This is the rear half of the robot's rising column stage, which carries torso and arms: 22 kg and a forward moment of 70 N m. Datum: the column's axis at the stage's lower end; y runs rearward.

Four rail carriages present faces at y = 70, centred on x = ±30 at heights 40 and 150, each with M3 threads at ±10 mm both ways. The front half fits inside this one. Its sides lie at x = ±55 and reach back to y = 43, with M3 threads at y = 33 every 60 mm from 320 to 680 up, and at y = 10 at 20, 80 and 140 up. Two lugs inside the back have M4 threads at x = 24 and 39 each side, 693 up. A plate lies on top at 699.

The lower part runs in a fixed stage 122 mm wide inside. The fixed stage's rear half is already there, with sides forward to y = 23, when ours is joined. The rail screws at x = −30 are tightened last, with our part in place. 20 yearly.

A long, light channel with many holes suits sheet: 3.04 mm 5052, laser-cut, given four 45-degree bends, drilled and anodised. The bevelled corners take 11 mm.

It is 116 mm wide outside. That leaves 3 mm to the fixed stage on each side, enough for button heads 1.65 mm high.

The sides end at y = 23, which laps the front half by 20 mm. Over the lowest 160 mm they reach on to y = 2. There the joining screws sit at y = 10, ahead of the fixed stage's rear half, so a key gets at them from the side. At y = 33 they would be hidden.

Two 6.5 mm holes at x = −30, 95 and 178 mm up, let a key through to the rail's screws as the stage is run along.

70 N m over carriages 110 mm apart is 318 N each, or 80 N for each of four M3 screws.

The part in OpenSCAD (millimetres):

```openscad
// Moving column. Heights count from the robot's floor: the stage's lower end, the brief's datum, lies at z = 560.05.

$fn = 96;
eps = 0.01;

SIDES = [1, -1];

SHEET = 3.04;
HALF_INCH = 12.7;
THREE_QUARTER_INCH = 19.05;
CLEAR_3 = 3.4;  // ISO 273, medium
CLEAR_4 = 4.5;
CHASSIS_Z = 36;
FIXED_COLUMN = [128, 172, 12];
MOVING_COLUMN = [116, 159, 11];
COLUMN_SEAM_Y = 23;
COLUMN_LAP = 20;
MOVING_SCREW_ZS = [880:60:1240];
// inside the fixed stage the moving one's sides reach forward, so that a key gets at their screws: y and z
MOVING_TAB = [2, 720];
MOVING_TAB_SCREWS = [10, [580:60:700]];
RAIL_X = 30;
CARRIAGE = [45.4, 27, 13];  // long, wide, its top above the rail's seat
CARRIAGE_HOLES = [10, 10];
CARRIAGE_ZS = [600, 710];
RAIL_ACCESS = [6.5, [655, 738]];
RAIL_Y = FIXED_COLUMN[1] / 2 - SHEET;
MOVING_FRONT = -MOVING_COLUMN[1] / 2;
MOVING_BACK = RAIL_Y - CARRIAGE[2];
LIFT_DOWN = 490;
SHOULDER_PLATE_Z = 1272;  // its upper face
FOOT_Z = CHASSIS_Z + THREE_QUARTER_INCH;  // the foot's upper face
BUFFER = [15, 15];  // the rubber buffers on it
MOVING_Z = FOOT_Z + BUFFER[1] + LIFT_DOWN;
MOVING_TOP = SHOULDER_PLATE_Z - HALF_INCH;
LUG_HOLES = [7.5, -7.5];
REAR_LUGS = [31.5, -31.5];  // the shoulder plate's screws

LAP_Y = COLUMN_SEAM_Y + COLUMN_LAP;

function both_sides(edge) =
    concat(edge, [for (i = [len(edge) - 1:-1:0]) [-edge[i][0], edge[i][1]]]);

// The middle line of a channel with chamfered corners, from its half width, the y of its outer face, and that of its rims.
function channel(half, face, rim, corner) =
    let (x = half - SHEET / 2, y = face - SHEET / 2)
    both_sides([[x, rim], [x, y - corner], [x - corner, y]]);

// Sheet folded along the channel's middle line, with inside radii of one thickness.
module folded(half, face, rim, corner) {
    run_out = 4 * SHEET;
    path = channel(half, face, rim - run_out, corner);
    intersection() {
        difference() {
            offset(r = 2 * SHEET) offset(delta = -1.5 * SHEET) polygon(path);
            offset(r = SHEET) offset(delta = -1.5 * SHEET) polygon(path);
        }
        translate([-half - 1, rim]) square([2 * half + 2, face - rim + 1]);
    }
}

// A hole through the column's back.
module back_hole(d, x, z) {
    translate([x, MOVING_BACK + eps, z])
        rotate([90, 0, 0])
            cylinder(d = d, h = SHEET + 2 * eps);
}

// A row of holes through both sides of the column.
module side_screws(y, zs) {
    for (z = zs)
        translate([0, y, z])
            rotate([0, 90, 0])
                cylinder(d = CLEAR_3, h = MOVING_COLUMN[0] + 2, center = true);
}

// The space in front of the seam, above the tabs.
module seam_cut() {
    rotate([90, 0, 90])
        linear_extrude(2 * MOVING_COLUMN[0], center = true)
            offset(r = 3) offset(delta = -3)
                translate([MOVING_FRONT, MOVING_TAB[1]])
                    square([COLUMN_SEAM_Y - MOVING_FRONT, 2 * MOVING_TOP - MOVING_TAB[1]]);
}

module rear() {
    difference() {
        translate([0, 0, MOVING_Z])
            linear_extrude(MOVING_TOP - MOVING_Z)
                folded(MOVING_COLUMN[0] / 2, MOVING_BACK, MOVING_TAB[0], MOVING_COLUMN[2]);

        seam_cut();

        for (z = RAIL_ACCESS[1])
            back_hole(RAIL_ACCESS[0], -RAIL_X, z);

        side_screws(LAP_Y - COLUMN_LAP / 2, MOVING_SCREW_ZS);
        side_screws(MOVING_TAB_SCREWS[0], MOVING_TAB_SCREWS[1]);

        for (side = SIDES, z = CARRIAGE_ZS, i = SIDES, j = SIDES)
            back_hole(CLEAR_3, side * RAIL_X + i * CARRIAGE_HOLES[0], z + j * CARRIAGE_HOLES[1]);

        for (lug = REAR_LUGS, x = LUG_HOLES)
            back_hole(CLEAR_4, lug + x, MOVING_TOP - HALF_INCH / 2);
    }
}

rear();
```
